A gantry router is driven along its bed by a toothed rack on each side, and this part gives the rack something to be screwed to. Take the bed beam's outer face and the plane of the rack's back, which faces up, as datums. The rack's inner side stands 45 mm out from the beam. Three racks lie end to end, each 1150 mm long with nine M6 screws 125 mm apart, 8 mm below its back. A welded ledge overhead has its underside 3 mm below that plane. The end of the pinion's shaft passes 24.4 mm below the plane and reaches under this part. Thrust along the rack is 2400 N at most. The bed is welded and stress-relieved; 240 parts a year.

The gap between beam and rack is 45 mm, so a solid bar of that width fills it, with one edge welded to the beam and the other facing the rack. It starts as bright flat bar in S235, 50 x 20 mm, because welding and the beam's own bow would leave a finished edge too crooked for the racks. After stress relief the outer edge is milled to 45 mm from the beam's face, as the model shows it, and only then are the threads cut. The bar is sawn to 3450 mm, one length for all three racks.

Its top lies against the ledge, 3 mm below the rack's back, and its underside ends at 23 mm. That leaves 1.4 mm over the passing shaft end, so the bar can't be deeper. Welding and the beam's bow could use that up, so when the outer edge is milled, whatever hangs lower than 23 mm is milled off the outer 10 mm of the underside too.

The 27 M6 threads are 14 mm deep. They are tapped after welding and stress relief, because a hole line drilled earlier would move with the bed. At full thrust each of a rack's nine screws has to hold 2400/9 = 267 N by friction.

The model, in CadQuery:

```python
"""Y rack seat."""

import cadquery as cq

PITCH = {3: 0.5, 4: 0.7, 5: 0.8, 6: 1, 8: 1.25, 10: 1.5, 12: 1.75}
TAP_DRILL = {3: 2.5, 4: 3.3, 5: 4.2, 6: 5, 8: 6.8, 10: 8.5, 12: 10.2}
SEAT_STOCK = 3  # the ledge's underside lies so far below the rack's back
BED_W = 2140
RACK_L = 1150
RACK_S = 20
RACK_HOLE_PITCH = 125
RACK_HOLES = 9
RACK_HOLE_UP = 8
RACK_MID = -65
UPRIGHT_X = 1190
RACK_SEAT_W = UPRIGHT_X + RACK_MID - RACK_S / 2 - BED_W / 2


def row(count, pitch):
    return [(k - (count - 1) / 2) * pitch for k in range(count)]


def tapped(body, plane, points, m, depth):
    """Blind threads, drilled three pitches deeper."""
    return (
        body.copyWorkplane(cq.Workplane(plane))
        .pushPoints(points)
        .hole(m, depth)
        .pushPoints(points)
        .hole(TAP_DRILL[m], depth + 3 * PITCH[m])
    )


def rack_holes(sections):
    return [middle + x for middle in row(sections, RACK_L) for x in row(RACK_HOLES, RACK_HOLE_PITCH)]


bar = cq.Workplane("XY", origin=(0, 0, -RACK_S - SEAT_STOCK)).box(
    RACK_SEAT_W, 3 * RACK_L, RACK_S, centered=(False, True, False)
)
bar = tapped(
    bar,
    cq.Plane.named("YZ", origin=(RACK_SEAT_W, 0, 0)),
    [(y, -RACK_HOLE_UP) for y in rack_holes(3)],
    6,
    14,
)

result = bar
```
